At the foot of each of a drone's four legs, a carbon strut of 22 mm diameter meets a carbon skid tube of 18 mm. We need the joint between them: 400 a year.

Take the skid's axis as datum. The strut's axis crosses it at a right angle, and the strut ends 12 mm from it. The strut leans 19° from upright, towards the middle of the aircraft. The ground is 18 mm below the skid's axis.

In the worst landing the ground pushes up with 400 N through a foot centred 91 mm along the skid from this joint. Neither tube may be drilled, and both must come out again when a crew breaks one. Screws should be reached from above or from the side, with the aircraft standing. Mud and wet grass are normal.

Undrilled tubes that must come out again call for clamps, so I join two split sleeves in one piece. The skid runs through an 18.1 mm bore, 36 mm long, in a 23 mm ring. The strut stands 34 mm deep in a 22.1 mm cup, 26 mm outside. Two M3 screws close each slit. The skid's screws sit in two ears on the inner side and are driven from above; the strut's are driven from the side.

The foot lies beyond the joint, so the skid tries to tip the strut along its length. If this leg took all of it, 400 N × 91 mm = 36 N m would give about 44 MPa in the cup's 825 mm³. The slit lies on that bending's neutral axis. Two 4 mm gussets slope from the ring's ends up the cup and lead the load in.

It is milled from 6061-T6 and anodised against the wet.

The part in CadQuery (millimetres):

```python
"""Skid tee. The origin is where the strut's axis crosses the skid's; y runs along the skid, z up the strut, so 19° from upright, and x to the inner side."""

from math import acos, atan2, cos, hypot, sin
import cadquery as cq

LEAD_IN = 0.5
CLEAR = {3: 3.4, 4: 4.5}  # clearance holes
SLIT = 2
SKID_D = 18
STRUT_D = 22
GRIP = 0.1  # the play of an open clamp on the largest tube
CUP_D, PINCH_W, PINCH_REACH, PINCH_X, PINCH_L, PINCH_R = 26, 14, 20.5, 16.5, 20, 4.5
SAW_D, SAW_X, SAW_END, SPOT_D = 40, 27.5, 16, 8  # the slitting saw leaves its arc at the end of a slit
TEE_L, TEE_RING, TEE_FLOOR, TEE_TOP, TEE_LUG, TEE_SCREW = 36, 23, 12, 46, (19, 6), (15, 13)
TEE_GUSSET, TEE_BLEND, TEE_EAR_GAP = (4, 34), 6.5, 16  # a gusset's width and top


def tangent(point, centre, radius, turn):
    """Where a line from point touches a circle."""
    x, y = point[0] - centre[0], point[1] - centre[1]
    angle = atan2(y, x) + turn * acos(radius / hypot(x, y))
    return centre[0] + radius * cos(angle), centre[1] + radius * sin(angle)


def strut_clamp(mouth, way, depth):
    """What a strut's cup loses: its bore with a lead-in, the slit, and the holes of two pinch screws."""
    bore = (STRUT_D + GRIP) / 2
    end = mouth + way * depth
    screws = [(PINCH_X, z) for z in pinch_screws(mouth, way)]
    return [
        cq.Workplane("XZ")
        .polyline([(0, mouth), (bore + LEAD_IN, mouth), (bore, mouth + way * LEAD_IN), (bore, end), (0, end)])
        .close()
        .revolve(360, (0, 0), (0, 1)),
        cq.Workplane("XZ", origin=(SAW_X, 0, mouth))
        .slot2D(2 * SAW_END + SAW_D, SAW_D, 90)
        .extrude(SLIT / 2, both=True),
        cq.Workplane("XZ").pushPoints(screws).circle(3 / 2).extrude(PINCH_W / 2 + 1),
        cq.Workplane("XZ").pushPoints(screws).circle(CLEAR[3] / 2).extrude(-(PINCH_W / 2 + 1)),
    ]


def pinch_screws(mouth, way):
    return [mouth + way * PINCH_L / 4, mouth + way * PINCH_L * 3 / 4]


half, (lug, high), low, (web, web_top) = CUP_D / 2, TEE_LUG, TEE_TOP - PINCH_L, TEE_GUSSET
shoulder = tangent((-half, TEE_FLOOR), (0, 0), TEE_RING / 2, 1)

# the ring round the skid, with its lug and the root of the gussets
ring = (
    cq.Workplane("XZ")
    .circle(TEE_RING / 2)
    .extrude(TEE_L / 2, both=True)
    .union(cq.Workplane("XY").box(lug, TEE_L, 2 * high, centered=(False, True, True)))
    .union(cq.Workplane("XY").box(web, TEE_L, web_top, centered=(True, True, False)))
    .edges("|Y")
    .filter(lambda e: hypot(e.Center().x, e.Center().z) < TEE_RING / 2 + 0.01)
    .fillet(PINCH_R)
)

middle = (
    cq.Workplane("XZ")
    .polyline([(0, 0), shoulder, (-half, TEE_FLOOR), (half, TEE_FLOOR), (half, high), (lug, high), (lug, 0)])
    .close()
    .extrude(half, both=True)
    .edges(cq.selectors.NearestToPointSelector((half, 0, high)))
    .fillet(PINCH_R)
)

# the cup, a round section with flat keels blended in
cup_h = TEE_TOP - TEE_FLOOR
floor = cq.Workplane("XY", origin=(0, 0, TEE_FLOOR))
cup = (
    floor.circle(CUP_D / 2)
    .extrude(cup_h)
    .union(floor.box(PINCH_REACH + 1, PINCH_W, cup_h, centered=(False, True, False), combine=False))
    .union(floor.box(web, 2 * TEE_L, cup_h, centered=(True, True, False), combine=False))
    .edges("|Z")
    .filter(lambda e: hypot(e.Center().x, e.Center().y) < half + 0.01 and e.Center().x > web)
    .fillet(PINCH_R)
    .edges("|Z")
    .filter(lambda e: hypot(e.Center().x, e.Center().y) < half + 0.01 and abs(e.Center().x) < web / 2 + 0.01)
    .fillet(TEE_BLEND)
)
cup_side = (
    cq.Workplane("XZ")
    .polyline([(-CUP_D, 0), (half, 0), (half, low - 7.5), (PINCH_REACH, low), (PINCH_REACH, TEE_TOP), (-CUP_D, TEE_TOP)])
    .close()
    .extrude(half, both=True)
    .edges(cq.selectors.NearestToPointSelector((half, 0, low - 7.5)))
    .fillet(PINCH_R)
    .edges(cq.selectors.NearestToPointSelector((PINCH_REACH, 0, low)))
    .fillet(2)
)

tee = cup.intersect(cup_side).union(middle).union(ring)

# the gussets' slopes
slope = [(TEE_L / 2, -TEE_RING), (TEE_L / 2, TEE_FLOOR), (half, web_top), (half, TEE_TOP)]
tee = tee.intersect(
    cq.Workplane("YZ")
    .polyline([*slope, *((-y, z) for y, z in slope[::-1])])
    .close()
    .extrude(CUP_D, both=True)
)

# parts the lug into two ears
tee = tee.cut(
    cq.Workplane("XY")
    .box(lug, TEE_EAR_GAP, 2 * TEE_FLOOR, centered=(False, True, True))
    .translate((half, 0, 0))
)

# the skid's bore and slit
tee = tee.cut(cq.Workplane("XZ").circle(SKID_D / 2 + GRIP / 2).extrude(TEE_L, both=True))
tee = tee.cut(cq.Workplane("XY").box(2 * lug, 2 * TEE_L, SLIT, centered=(False, True, True)))

for tool in strut_clamp(TEE_TOP, -1, TEE_TOP - TEE_FLOOR):
    tee = tee.cut(tool)

screws = [(TEE_SCREW[0], -TEE_SCREW[1]), (TEE_SCREW[0], TEE_SCREW[1])]
for d, start, end in ((3, -TEE_FLOOR, 0), (CLEAR[3], 0, high), (SPOT_D, high, TEE_FLOOR)):
    tee = tee.cut(cq.Workplane("XY", origin=(0, 0, start)).pushPoints(screws).circle(d / 2).extrude(end - start))

result = tee
```
